How far a rotary evaporator's head can be lowered is set by a stop that slides along the column's front slot and is clamped by hand; design its outer half, 3,000 a year, which may get wet with water or solvent. The slot is 26 mm wide between lips 6 mm thick, with front edges rounded to 1 mm; behind the lips lies a bar that enters the slot by 2.5 mm from the inside and has an M6 thread for the knob's bolt. The knob's face is 12 mm across and, at 0.8 Nm, pulls with 0.8 / (0.2 x 0.006) = 667 N; at the lowest setting the bolt's axis is 19 mm above the base, and the handle, where it leaves the column, stays at least 75 mm above the base; the stop must hold 71 N, from 15 N of unbalanced glass and a 56 N push.

The block needs one section along its whole length, so it is a sawn piece of extruded 6063-T6 with one drilled hole, anodised. The bar behind the lips can be cut from the same profile, turned round, which saves a second die.

The section is a plate 36 x 5 mm with a tongue 25.4 mm wide. The tongue enters the slot with 0.3 mm of play a side and keeps the block from turning with the knob. It is 2.5 mm deep: with the bar's 2.5 that makes 5 of the lips' 6 mm, so the two halves grip the lips before they can meet.

The plate bears on about 3 mm of each lip. With friction of 0.15 the block holds 0.15 x 667 = 100 N, and the bar as much again, against 71.

The block is 38 mm long with its 6.6 mm hole in the middle. There the clamping force bends it with 333 x 15.6 / (31.4 x 7.5² / 6) = 18 MPa.

CAD program (CadQuery, mm):

```python
"""Stop block. Block and bar are two lengths of one profile; the knob draws them onto the lips of the slot."""

import cadquery as cq

PLINTH_TOP = 38
SLOT_W = 26
LIP = 6
STOP_W, STOP_T, STOP_BLOCK_H, STOP_KNOB_Z = 36, 5, 38, 57


def stop_section(height):
    plate = (
        cq.Workplane("XY")
        .box(STOP_W, STOP_T, height, centered=(True, True, False))
        .edges("|Z")
        .fillet(0.8)
        .translate((0, -STOP_T / 2, 0))
    )
    tongue = (
        cq.Workplane("XY")
        .box(SLOT_W - 0.6, LIP - 1, height, centered=(True, True, False))
        .edges("|Z")
        .fillet(0.8)
    )
    return plate.union(tongue)


knob_hole = (
    cq.Workplane("XZ", origin=(0, -STOP_T, STOP_KNOB_Z - PLINTH_TOP))
    .circle(6.6 / 2)
    .extrude(-9)
)

result = stop_section(STOP_BLOCK_H).cut(knob_hole)
```
